Fixed axle for the idler gear of a hand-cranked coil winder, standing out from a cast iron wall.

Distances are from the wall's machined face, outward:
- The wall is 26.5 mm thick here and can be bored to suit. The stud has to go in from outside.
- The idler turns on a bronze bush, 12 mm bore and 20 mm long, lying from 11.5 to 31.5 mm. Press fits may close its bore by up to 0.05 mm.
- The idler needs about 0.4 mm of end play and must come off for service.
- A gear 70 mm across turns on an axis 50 mm away, from 22 mm outward.
- Load: 667 N sideways at 16 mm; up to 310 rpm, with a drop of oil now and then.

The bending moment at the wall is 667 N x 16 mm = 10.7 Nm, which gives 63 MPa in a 12 mm section. That is easy for 42CrMo4, turned from bar and ground on the pilot and journal.

A thread alone would not set the axle square. An 11.98 mm pilot locates it, an 18 mm collar pulls up against the wall, and an M10 thread behind does the clamping. A 7.8 mm relief lets the threading tool run out. Two flats, 16 mm apart on the collar, take a spanner from outside.

The journal is 11.91 mm, so even a bush closed by 0.05 mm keeps 0.04 mm of running clearance. The collar ends at 11.3 mm and a clip groove starts at 31.7 mm. Together they give the 20 mm bush its 0.4 mm of play and let the idler come off.

The part in OpenSCAD (millimetres):

```openscad
// Idler stud, along z. The wall's machined face is at z = PAD_Y (66.5), and +z points outward.

$fn = 96;

GEAR_Y = 78;
SLIP = 0.02;
END_PLAY = 0.4;
CHAMFER = 0.5;
PAD_Y = 66.5;
SHAFT_D = 12;
IDLER_RUN = 0.09;
BUSH_L = 20;
CLIP_GROOVE = 10;
GROOVE_W = 1.25;
STUD_COLLAR_D = 18;
STUD_END = 104;
STUD_THREAD = 10;
STUD_START = 41;
STUD_SHOULDER = 59;
STUD_RELIEF_D = 7.8;
STUD_RELIEF_W = 3;
STUD_FLATS = 16;
STUD_FLATS_Y = 69;
STUD_CLIP_Y = GEAR_Y + BUSH_L + END_PLAY / 2;

// Half the section of a ring, from z = 0 up.
module ring(bore, outside, length) {
    translate([bore / 2, 0])
        square([(outside - bore) / 2, length]);
}

// Half the section of the stud, with chamfered ends.
module idler_stud() {
    seat = (SHAFT_D - SLIP) / 2;
    journal = (SHAFT_D - IDLER_RUN) / 2;
    collar_end = GEAR_Y - END_PLAY / 2;
    polygon([
        [0, STUD_START],
        [STUD_THREAD / 2 - CHAMFER, STUD_START],
        [STUD_THREAD / 2, STUD_START + CHAMFER],
        [STUD_THREAD / 2, STUD_SHOULDER],
        [seat, STUD_SHOULDER],
        [seat, PAD_Y],
        [STUD_COLLAR_D / 2, PAD_Y],
        [STUD_COLLAR_D / 2, collar_end],
        [journal, collar_end],
        [journal, STUD_END - CHAMFER],
        [journal - CHAMFER, STUD_END],
        [0, STUD_END]
    ]);
}

difference() {
    rotate_extrude()
        difference() {
            idler_stud();
            translate([0, STUD_SHOULDER - STUD_RELIEF_W])
                ring(STUD_RELIEF_D, SHAFT_D, STUD_RELIEF_W);
            translate([0, STUD_CLIP_Y])
                ring(CLIP_GROOVE, SHAFT_D, GROOVE_W);
        }
    translate([0, 0, STUD_FLATS_Y])
        linear_extrude(GEAR_Y - STUD_FLATS_Y)
            difference() {
                circle(STUD_COLLAR_D);
                square([STUD_FLATS, STUD_COLLAR_D + 2], center = true);
            }
}
```
